- Joins a mop pad to its spindle in a cleaning robot. Seen from above, clockwise drive must spin the pad; reversed drive must raise it by 8 to 10 mm and hold it there.
- Datum: the spindle's axis at floor level, pad down.
- Spindle 5 mm, its lower end at height 26.2. A 2 mm cross pin stands out on one side to radius 4.6, at height 28.5.
- Guide: bronze bush, bore 14.04, height 25.5 to 31.5. From 31.5 to 34.5 a wrap spring of 13.4 mm free bore grips the sleeve, and stops it from turning backward only. Above that, from 34.75 to the wall, six ribs guide the sleeve: 13.88 mm across between them at their lower end, 13.56 at the wall.
- A coil spring, 6.8 mm across, pushes down from a clip at 48.5. Its seat is at 34: 2.4 N there, 6 N with the pad raised.
- The pad's carrier plugs in from below: hexagon 10.2 mm across flats up to 14.2, then an 8.4 mm neck with a 6 mm magnet flush at 14.7. The mating magnet, 10 x 2 mm, sits above it in the sleeve.
- A fixed wall is at height 50.
- Peak torque 0.28 N m. Water, lint. 300,000 a year.

A ramp on the cross pin can do both jobs, so the motor's direction decides between spinning and lifting. I mould the sleeve in acetal, which slides well on steel and bronze.

The inner helix has a lead of 12 mm. Over 276 degrees it lifts 12 x 276/360 = 9.2 mm, and a stop ends it. Forward, the pin drives a step at the ramp's top. The pin's flank runs 1 mm beside the axis, so a radial face would meet it at 22 degrees and only at the bore's edge, where 0.28 N m on a lever of 2.5 mm puts 112 N on a corner and crushes it. So one block forms both step and stop, and its faces lie parallel to the pin as it meets them, 1 mm from the axis. The pin bears on 2.1 mm of its length: at 3.55 mm radius that is 79 N, which acetal at 65 MPa carries on a strip 0.58 mm wide, pressed in by 0.04 mm. Near the step the ramp is relieved by 1.2 mm, so the pin doesn't carry the lowered pad; the spring presses it on the floor.

Outside, the sleeve is 14.04 mm at its foot and tapers by 0.6 degrees. As it rises, a thicker part enters the wrap spring, which grips harder. A skirt up to 40 mm surrounds the coil spring, and stays 0.8 mm below the wall when raised.

The foot has a 10.4 mm hexagon socket. Three lugs are heat-staked under the magnet. The model shows them staked, 0.5 mm high and in to 4.4 mm radius. The mould must make them 1 mm high and only in to 5.05 mm, so that the magnet passes.

The model, in build123d:

```python
"""Left lift sleeve."""

from math import atan2, cos, degrees, pi, radians, sin, tan
from build123d import *

DRAFT = 1
DEEP_DRAFT = 0.6
BUMPER_AT = (0, -1.5)
SHAFT_D = 5
LIFT, SAG, LEAD, LIFT_PIN_Z, SLEEVE_D, SLEEVE_Z, HEX_AF = 9.2, 1.2, 12, 28.5, 14, (9, 34), 10.2
SKIRT_Z = 40


def polar(r, angle, centre=(0, 0)):
    return (centre[0] + r * cos(radians(angle)), centre[1] + r * sin(radians(angle)))


def heading(a, b):
    return degrees(atan2(b[1] - a[1], b[0] - a[0]))


def lean(height, draft=DRAFT):
    return abs(height) * tan(radians(draft))


def disc(r, at=(0, 0)):
    with BuildSketch() as sketch:
        with Locations(at):
            Circle(r)
    return sketch.sketch


def polygon(points, r=0):
    """Corners are rounded by r, or by a point's third number."""
    with BuildSketch() as sketch:
        corners = [p[:2] for p in points]
        clockwise = sum(a[0] * b[1] - a[1] * b[0] for a, b in zip(corners, corners[1:] + corners[:1])) < 0
        Polygon(*(corners[::-1] if clockwise else corners), align=None)
        for p in points:
            if radius := p[2] if len(p) > 2 else r:
                fillet(sketch.vertices().sort_by_distance((*p[:2], 0))[0], radius)
    return sketch.sketch


def wedge(angles, r0, r1=260, centre=BUMPER_AT):
    """Part of a ring, between two angles counted from -Y."""
    a, b = (angle - 90 for angle in angles)
    with BuildSketch() as sketch:
        with BuildLine():
            inner, outer = CenterArc(centre, r0, a, b - a), CenterArc(centre, r1, a, b - a)
            Line(inner @ 0, outer @ 0)
            Line(inner @ 1, outer @ 1)
        make_face()
    return sketch.sketch


def hexagon(across_flats):
    return polygon([polar(across_flats / 2 / cos(pi / 6), a) for a in range(0, 360, 60)])


def prisms(outlines, z0, z1, draft=0, plane=Plane.XY):
    """Each outline at its full size on z0, narrowing by the draft toward z1."""
    way = plane.z_dir * (z1 - z0)
    faces = [plane.offset(z0) * face for outline in (outlines if isinstance(outlines, list) else [outlines]) for face in outline.faces()]
    faces = [face if face.normal_at().dot(way) > 0 else -face for face in faces]
    return [Solid.extrude_taper(face, way, draft) if draft else Solid.extrude(face, way) for face in faces]


def pad(outlines, z0, z1, draft=0, plane=Plane.XY):
    add(prisms(outlines, z0, z1, draft, plane))


def pocket(outlines, z0, z1, draft=0, plane=Plane.XY):
    add(prisms(outlines, z0, z1, draft, plane), mode=Mode.SUBTRACT)


def bores(points, d, z0, z1, draft=0, plane=Plane.XY):
    pocket([disc(d / 2, p) for p in points], z0, z1, draft, plane)


def spun(profile, at=(0, 0), r=0):
    """A profile of (radius, z) revolved about the upright through a point."""
    return Solid.revolve(Plane((*at, 0), (1, 0, 0), (0, -1, 0)) * polygon(profile, r).face(), 360, Axis((*at, 0), (0, 0, 1)))


SOCKET_TOP = 14.7
STAKES = (4.4, 0.5)
hand = 1
stakes = STAKES

foot, top = SLEEVE_Z
start, knee, end, roof = -3, 45, 320, top - 2  # the ramp ends inside the block of step and stop
under = lambda a: LIFT_PIN_Z + 1.25 - LEAD * a / 360 + SAG * max(0, 1 - a / knee)

def flight(a, b):
    fall = under(a) - under(b)
    rails = [Edge.make_helix(360 * fall / (b - a), fall, r, (0, 0, under(a)), (0, 0, -1), lefthand=hand > 0) for r in (2.5, 5.6)]
    solid = Solid.extrude(Face.make_surface_from_curves(*rails), (0, 0, top - under(b)))
    return solid.rotate(Axis.Z, hand * a - heading((0, 0), tuple(rails[0] @ 0))) & prisms(disc(9), foot, top - 1)[0]

with BuildPart() as part:
    r, tip = SLEEVE_D / 2 + 0.02, SLEEVE_D / 2 + 0.02 - lean(SKIRT_Z - foot, DEEP_DRAFT)
    add(spun([(0, foot), (r, foot), (tip, SKIRT_Z - 0.5), (tip - 0.5, SKIRT_Z), (0, SKIRT_Z)]))
    bores([(0, 0)], 9.2, SKIRT_Z, top, DRAFT)
    pocket(hexagon(HEX_AF + 0.2), foot, SOCKET_TOP, DEEP_DRAFT)
    bores([(0, 0)], 10.06, SOCKET_TOP, SOCKET_TOP + 2)
    pad([wedge((a - 12, a + 12), stakes[0], 6.2, (0, 0)) for a in (90, 210, 330)], SOCKET_TOP, SOCKET_TOP - stakes[1])
    bores([(0, 0)], 9.84, SOCKET_TOP + 2, roof + 0.3, DEEP_DRAFT)
    add(flight(start, knee))
    add(flight(knee, end))
    # One block forms the step and the stop that ends the lift; each face lies along the pin's flank, 1 mm from the axis
    raised = 360 * LIFT / LEAD
    flank = lambda reach, a, side: polar(1, a + side * 90, polar(reach, a))
    block = [flank(1.5, 0, -1), flank(5.5, 0, -1), polar(6.2, 180 + raised / 2), flank(5.5, raised, 1), flank(1.5, raised, 1)]
    pad(polygon([(x, hand * y) for x, y in block]), LIFT_PIN_Z - LIFT - 1.5, top - 1)
    bores([(0, 0)], SHAFT_D + 0.6, SOCKET_TOP + 2, roof + 0.3, DEEP_DRAFT)
    bores([(0, 0)], SHAFT_D + 0.2, roof, top)

result = part.part
```
